- Closes the back of a bathroom cupboard and limits how far the cabinet can lean sideways: the opening must not go out of square by more than 1 in 80.
- Opening: 306 mm between the posts and 384 mm between the rails.
- All four members have a groove facing the opening, 4.4 mm wide and 5.8 mm deep, in one plane.
- The panel must stay in every groove by at least 4 mm, even when pushed right over to one side.
- Humidity runs from 30 to 90 %. The panel may not bind or push the frame apart.
- The buyer slides it in from the side, then lowers the upper rail over it.
- Yearly need: 10,000.

Room to swell and a firm hold on the frame pull against each other here. Cross-laminated bamboo plywood settles most of it: I estimate about 1 mm of movement, far less than a solid board would show across its grain.

The panel is a plain rectangle of 316 x 394 mm, sawn from 4 mm sheet with its face grain upright. It enters each groove by 5 mm and leaves 0.8 mm at each edge, or 1.6 mm across. Pushed fully to one side, it still stands 4.2 mm in the opposite groove. The 0.4 mm of play in thickness lets it slide in by hand.

The same 1.6 mm lets the opening lean before the corners bear: 1.6 / 394 + 1.6 / 316 = 0.009, or about 1 in 110. A looser panel would slide in more easily but would give up that limit.

The part in CadQuery (millimetres):

```python
"""Back panel."""

import cadquery as cq

WIDTH = 360
FLOOR_TOP, ROOF_TOP = 88, 500  # the cupboard's floor, and the shelf that roofs it
POST = 27
CLEAR_W = WIDTH - 2 * POST
PANEL_T = 4
PANEL_IN = 5
RAIL_H = 28
BACK_Z = FLOOR_TOP - PANEL_IN
BACK_W, BACK_H = CLEAR_W + 2 * PANEL_IN, ROOF_TOP - RAIL_H + PANEL_IN - BACK_Z

result = cq.Workplane("XY").rect(BACK_W, PANEL_T).extrude(BACK_H)
```
